The air inlet on the right of a rack server's front also covers the steel frame behind it. Positions are x from the server's middle and z up from its underside, in mm.

- Let air through: at least half of the frame's air openings clear, and no opening that admits a 12 mm test finger.
- Mate with the frame behind: M3 threads at x 115, z 20.5 and 65. Its air openings run from x 86 to 109 and 124 to 211, z 8 to 79.5; beyond x 185 it is closed below z 27 and above z 65.
- A pull handle of 7 mm rod stands on this part at x 193, z 21 and 71, with M4 screws from behind.
- The drive bay's surround ends at x 74, but has a tab out to x 87 between z 35.75 and 49.75, in the same plane.
- Room: x 74 to 221.5, z 0 to 87.
- Nothing but the handle may stand proud. It must be earthed and look black.
- 3,000 a year.

Openness and a flat face decide this part. It is a flat plate of 1 mm mild steel, turret punched, since 3,000 a year does not earn a die, then powder coated black.

The holes are hexagons 5.6 mm across at 7 mm pitch. That leaves webs of 1.4 mm, more than the sheet's thickness, and opens 64% of the field; round holes of the same width would open 58%. With the places left solid, about 60% of the frame's openings stays clear; holes beyond them pass no air.

No hole centre comes within 7.5 mm of a screw or handle, so the 7 mm rod stands on solid sheet. The two M3 holes are countersunk for flush heads, and the countersinks stay free of powder so that the screws earth the plate. A notch clears the neighbour's tab by 0.3 mm. Four narrow slots stand in the plain strip near x 122.

The model, in CadQuery:

```python
"""Right grille."""

from math import cos, hypot, radians

import cadquery as cq

T = 1.0
CLEAR_D, SINK_D, SINK_CONE = 3.3, 5.7, 120      # for M3 screws with low flat heads of 120 degrees
HEIGHT = 86.5
MID = 42.75                                     # middle height of the neighbour's tab, the notch and the slots
FRAME_HALF = 221.2
BAY_HALF = 74
BAY_SCREW = (81, MID)
GRILLE_SCREWS = [(115, 20.5), (115, 65)]
HEX_AF, HEX_PITCH = 5.6, 7
HANDLE_X = 193
HANDLE_Z = (21, 71)

step = HEX_PITCH * cos(radians(30))
handle = [(HANDLE_X, z) for z in HANDLE_Z]
field = [(83 + i * step, 9.5 + (j + i % 2 / 2) * HEX_PITCH) for i in range(23) for j in range(11 - i % 2)]
field = [(x, z) for x, z in field if all(hypot(x - u, z - v) > 7.5 for u, v in GRILLE_SCREWS + handle)
         and not (x < 92 and abs(z - MID) < 12) and not (110 < x < 127 and abs(z - MID) < 20)]

left = BAY_HALF + 0.3
notch = BAY_SCREW[0] + 6.3
outline = [
    (left, 0), (FRAME_HALF, 0), (FRAME_HALF, HEIGHT), (left, HEIGHT),
    (left, MID + 7.3), (notch, MID + 7.3), (notch, MID - 7.3), (left, MID - 7.3),
]
slots = [(122, MID + 7 * k) for k in (-1.5, -0.5, 0.5, 1.5)]

grille = (
    cq.Workplane("XZ")
    .polyline(outline).close()
    .pushPoints(slots).rect(1.6, 5)
    .pushPoints(handle).circle(4.5 / 2)
    .extrude(-T)
    .pushPoints(GRILLE_SCREWS).cskHole(CLEAR_D, SINK_D, SINK_CONE)
    .pushPoints(field).polygon(6, HEX_AF / cos(radians(30))).cutBlind(-T)
)

result = grille
```
